The disc carries a spinning mop cloth under a floor robot and drops off for washing. Datum is its flat underside, on which a ring of hook tape is stuck, 81 mm inside and 122 mm outside. A 5.5 mm square steel shaft drives it, ending 3 mm above the datum, and a 6 × 2 mm magnet under the shaft's end holds the disc on. Water drips from above at 35.8 to 38.3 mm from the axis and must reach the cloth. When the disc is lifted, a cover lies 6.7 mm above the datum, and the heads of its screws, centred 24.7 mm or more from the axis, hang down to 4.3 mm above it. On the axis the cover has a 15 mm hole; over that, from 9.5 mm above the datum, a gearcase leaves a 13.4 mm hole, in which a gear turns 11.4 mm above the datum. The torque peaks at 0.4 N m and the cloth is pressed down with 2.9 N. Everything is wet with detergent; the yearly number is 400,000.

PC-ABS is moulded here as a thin dish. The 109 mm diameter stops 6.5 mm short of the tape's edge, so what meets a skirting board is soft.

Twelve curved windows between radii 32.5 and 38.5 mm let the water through, though a drop at 38.3 mm lands right at their edge. Each spans 22° of its 30° pitch, so the ring is 73% open. The band round them is 3 mm thick to make up for the cut-outs. Outside it the plate thins to 2 mm, with a raised rim and low radial ribs for stiffness.

Toward the centre the plate rises to a slim hub, 11.2 mm across, which passes the cover's hole and ends at 10.9 mm, 0.5 mm below the gear. On its way up the plate passes under the nearest screw head with less than 0.3 mm to spare. That is too little: a knock can tilt the disc by up to 1.6° in its socket's play, which lifts the plate 0.6 mm there, against the screw. The slope's inner end, at the hub, must come down by 1.5 mm, top and underside alike; that leaves over 0.7 mm and the plate as thick as before. The square socket is 5.8 mm wide and 7.9 mm deep, with a 0.4 mm lead-in that centres the disc on the shaft. It catches the square only within about 15° either way, so the disc may have to be turned by hand until it slips on. The magnet's 6.1 mm seat opens from below and runs into the socket, so magnet and shaft touch without a gap.

The part in build123d (millimetres):

```python
"""Mop disc."""

import math
from functools import cache
from build123d import *

SKIRT = 26  # underside of the robot's deck, above the floor
WALL = 3  # thickness of that deck
DECK = SKIRT + WALL
LEAD_IN = 0.4


def polar(r, angle, about=(0, 0)):
    return (about[0] + r * math.cos(math.radians(angle)), about[1] + r * math.sin(math.radians(angle)))


PAD_T = 5
BACKING_T = 2
DISC_D = 109
DISC_Z = PAD_T + BACKING_T
DISC_WINDOWS, WINDOW_R, DISC_TURN = 12, (32.5, 38.5), 12
LIFT = 10
MOP_Z = DECK + 0.8  # level of the gearcase over the disc, above the floor
SPINDLE_AF = 5.5
SPINDLE_Z = 10


def outline(*points):
    """A polygon."""
    face = Face(Wire.make_polygon([(x, y, 0) for x, y in points]))
    return face if face.normal_at().Z > 0 else -face


def hull(*circles, grow=0):
    """The outline that a band takes round circles (x, y, r)."""
    circles = [(x, y, r + grow) for x, y, r in circles]
    touched = [max(circles, key=lambda c: c[0] * math.cos(a) + c[1] * math.sin(a) + c[2]) for a in (math.radians(k + 0.4) for k in range(360))]
    circles = [c for c, before in zip(touched, touched[-1:] + touched) if c != before]
    ways = [math.degrees(math.atan2(b[1] - a[1], b[0] - a[0]) - math.acos((a[2] - b[2]) / math.dist(a[:2], b[:2]))) for a, b in zip(circles, circles[1:] + circles[:1])]
    edges = []
    for k, (x, y, r) in enumerate(circles):
        turn, after = (ways[k] - ways[k - 1]) % 360, circles[(k + 1) % len(circles)]
        edges.append(Edge.make_three_point_arc(*(polar(r, ways[k] - turn * part, (x, y)) for part in (1, 0.5, 0))))
        edges.append(Edge.make_line(polar(r, ways[k], (x, y)), polar(after[2], ways[k], after[:2])))
    face = Face(Wire(edges))
    return face if face.normal_at().Z > 0 else -face


def rect(x0, x1, y0, y1, r=0, grow=0):
    """A rectangle from its sides, with corner radius r."""
    (x0, x1), (y0, y1) = sorted((x0, x1)), sorted((y0, y1))
    if r:
        return hull((x0 + r, y0 + r, r), (x1 - r, y0 + r, r), (x1 - r, y1 - r, r), (x0 + r, y1 - r, r), grow=grow)
    return outline((x0 - grow, y0 - grow), (x1 + grow, y0 - grow), (x1 + grow, y1 + grow), (x0 - grow, y1 + grow))


def bar(a, b, width):
    """A rib's plan from a to b."""
    way = math.degrees(math.atan2(b[1] - a[1], b[0] - a[0]))
    return Pos(*a) * Rot(0, 0, way) * rect(0, math.dist(a, b), -width / 2, width / 2)


def sector(r0, r1, a0, a1, about=(0, 0), round_ends=False):
    """Part of a ring, anticlockwise from a0 to a1."""
    edges = [Edge.make_three_point_arc(*(polar(r, a, about) for a in (a0, (a0 + a1) / 2, a1))) for r in (r0, r1)]
    for a, out in ((a0, -90), (a1, 90)):
        inner, outer, tip = polar(r0, a, about), polar(r1, a, about), polar((r1 - r0) / 2, a + out, polar((r0 + r1) / 2, a, about))
        edges.append(Edge.make_three_point_arc(inner, tip, outer) if round_ends else Edge.make_line(inner, outer))
    face = Face(Wire(edges))
    return face if face.normal_at().Z > 0 else -face


def square(across_flats, r):
    return rect(-across_flats / 2, across_flats / 2, -across_flats / 2, across_flats / 2, r)


def drafted(plans, z0, z1, draft=0.6, on=Plane.XY):
    """Solids from plans at level z0 to level z1 of a plane, narrowing on the way by the draft."""
    solids = []
    for face in (face for plan in (plans if isinstance(plans, list) else [plans]) for face in plan.faces()):
        solid = Solid.extrude(Pos(0, 0, z0) * face, (0, 0, z1 - z0))
        if draft:
            sides = [f for f in solid.faces() if abs(f.normal_at().Z) < 0.5]
            solid = solid.draft(sides, Plane((0, 0, z0), z_dir=(0, 0, z1 - z0)), draft)
        solids.append(solid if on is Plane.XY else solid.transform_shape(on.reverse_transform))
    return solids


def boss(plans, z0, z1, draft=0.6, on=Plane.XY):
    add(drafted(plans, z0, z1, draft, on))


def pocket(plans, z0, z1, draft=0.6, on=Plane.XY):
    add(drafted(plans, z0, z1, draft, on), mode=Mode.SUBTRACT)


def turned(profile, at=(0, 0)):
    """A solid of revolution about an upright axis; profile: (r, z)."""
    return Solid.revolve(Face(Wire.make_polygon([(at[0] + r, at[1], z) for r, z in profile])), 360, Axis((*at, 0), (0, 0, 1)))


def seats(d, places, z0, z1, draft=0):
    """Holes for pins, shafts, bushes and bearings, with a lead-in at their mouths at z0."""
    lead = z0 + math.copysign(LEAD_IN, z1 - z0)
    end = d / 2 - abs(z1 - lead) * math.tan(math.radians(draft))
    add([turned([(0, z0), (d / 2 + LEAD_IN, z0), (d / 2, lead), (end, z1), (0, z1)], at) for at in places], mode=Mode.SUBTRACT)


@cache
def make_mop_disc():
    r, (inner, outer), pitch = DISC_D / 2, WINDOW_R, 360 / DISC_WINDOWS
    hub = MOP_Z - 1.4 - LIFT - 0.5 - DISC_Z  # it stays clear of the gear when the pad is up
    with BuildPart() as disc:
        add(turned([(0, 0), (5.4, 0), (5.5, 4), (7, 4), (inner - 2.5, 1.3), (inner - 2.4, 0), (r, 0), (r - 0.1, 3), (r - 1.8, 3), (r - 1.9, 2), (outer + 1.6, 2), (outer + 1.5, 3), (inner - 1, 3), (5.7, 6.1), (5.6, hub), (0, hub)]))
        pocket([sector(inner, outer, DISC_TURN + pitch * k - 11, DISC_TURN + pitch * k + 11) for k in range(DISC_WINDOWS)], 3, 0, 0)
        boss([bar(polar(outer + 1, 60 * k + a), polar(r - 1.2, 60 * k + a), 1) for k in range(6) for a in (DISC_TURN - pitch / 2 - 7, DISC_TURN - pitch / 2 + 7)], 2, 2.8, 0)
        pocket(square(SPINDLE_AF + 0.3, 0.3), hub, SPINDLE_Z - DISC_Z)
        pocket(square(SPINDLE_AF + 0.3 + 2 * LEAD_IN, 0.3 + LEAD_IN), hub, hub - LEAD_IN, 44)
        seats(6.1, [(0, 0)], 0, SPINDLE_Z - DISC_Z)
    return disc.part


result = make_mop_disc()
```
